Two folding blades turn on upright bushes in a propeller hub. This part ties the tops of the bushes together. Its underside is the datum plane, with the rotor's axis as centre.

- Bushes at 41 mm either side of the axis: 8.02 diameter, rising 2 mm above the datum, each with an M6 thread for a screw from above whose flange is 13.6 across.
- Hub post at the centre: 11 diameter, top at the datum, M4 thread.
- A disc spring, 16 x 8.2, presses up round each bush with 107 N.
- Load: each blade pulls outward with 2.0 kN at 3,500 rpm, 7.7 below the datum. The hub holds the bush's foot, centred 18.2 below.
- Low weight, since it spins; outdoors.
- Quantity: 400 a year.

Each bush is held at both ends. The blade pulls 10.5 mm above the hub's grip, and this part's grip is 19.2 mm above it, so it takes 2.0 x 10.5 / 19.2 = 1.1 kN. The two pulls oppose each other, and the cap works as a tie bar.

It is milled from 4 mm 7075-T6. Pockets 8.1 mm wide and 2 mm deep take the bush ends, so the bushes carry the pull and the M6 screws only clamp, through 6.6 mm holes. The round ends are 26 mm across, which covers the springs and the screw flanges.

Between them the bar narrows to 14 mm. Two 14 x 7 mm slots lighten it and leave a pair of 3.5 mm rails. That is the weakest section: 1,100 N / 27.5 mm² = 40 MPa on average, far below what the alloy stands. The top edges are chamfered 0.5 mm.

CAD program (OpenSCAD, mm):

```openscad
// Hub cap.

$fn = 96;

BLADE_PIVOT = 41;
CLEAR_4 = 4.5;
CLEAR_6 = 6.6;
BUSH_PILOT = 2;
BUSH_PILOT_D = 8.1;
CAP_T = 4;
CAP_END_D = 26;
CAP_W = 14;
CAP_SLOT = [14, 7];
CAP_SLOT_X = 18;
CAP_EDGE = 0.5;
CAP_FILLET = 6;
CAP_SLOT_R = 2.6;
PIVOTS = [-BLADE_PIVOT, BLADE_PIVOT];
eps = 0.01;

// Centre of the fillet between the bar and an end disc
FILLET_Y = CAP_W / 2 + CAP_FILLET;
FILLET_X = BLADE_PIVOT - sqrt(pow(CAP_END_D / 2 + CAP_FILLET, 2) - pow(FILLET_Y, 2));

// Half section of a plate with its top edge chamfered
module edge_profile(r) {
    polygon([[0, 0], [r, 0], [r, CAP_T - CAP_EDGE], [r - CAP_EDGE, CAP_T], [0, CAP_T]]);
}

// Round cutter that flares to chamfer the top edge
module flared_cutter(r) {
    rotate_extrude()
        polygon([
            [0, -eps], [r, -eps], [r, CAP_T - CAP_EDGE],
            [r + CAP_EDGE + eps, CAP_T + eps], [0, CAP_T + eps]
        ]);
}

module bar() {
    rotate([90, 0, 90])
        linear_extrude(2 * (FILLET_X + eps), center = true)
            union() {
                edge_profile(CAP_W / 2);
                mirror([1, 0]) edge_profile(CAP_W / 2);
            }
}

module cap_end() {
    translate([BLADE_PIVOT, 0, 0])
        rotate_extrude() edge_profile(CAP_END_D / 2);

    // Filleted neck
    difference() {
        linear_extrude(CAP_T)
            polygon([[BLADE_PIVOT, 0], [FILLET_X, FILLET_Y], [FILLET_X, -FILLET_Y]]);
        for (y = [-FILLET_Y, FILLET_Y])
            translate([FILLET_X, y, 0]) flared_cutter(CAP_FILLET);
    }
}

// Hull of the children placed at the slot's corner centres
module slot_hull() {
    hull()
        for (x = [-1, 1], y = [-1, 1])
            translate([x * (CAP_SLOT[0] / 2 - CAP_SLOT_R), y * (CAP_SLOT[1] / 2 - CAP_SLOT_R), 0])
                children();
}

module slot_cutter() {
    // Straight walls
    slot_hull()
        translate([0, 0, -eps]) cylinder(r = CAP_SLOT_R, h = CAP_T + 2 * eps);

    // Top chamfer
    slot_hull()
        translate([0, 0, CAP_T - CAP_EDGE])
            cylinder(r1 = CAP_SLOT_R, r2 = CAP_SLOT_R + CAP_EDGE + eps, h = CAP_EDGE + eps);
}

module through_hole(d) {
    translate([0, 0, -eps]) cylinder(d = d, h = CAP_T + 2 * eps);
}

difference() {
    union() {
        bar();
        cap_end();
        mirror([1, 0, 0]) cap_end();
    }

    for (x = [-CAP_SLOT_X, CAP_SLOT_X])
        translate([x, 0, 0]) slot_cutter();

    for (x = PIVOTS)
        translate([x, 0, 0]) {
            through_hole(CLEAR_6);
            translate([0, 0, -eps]) cylinder(d = BUSH_PILOT_D, h = BUSH_PILOT + eps);
        }

    through_hole(CLEAR_4);
}
```
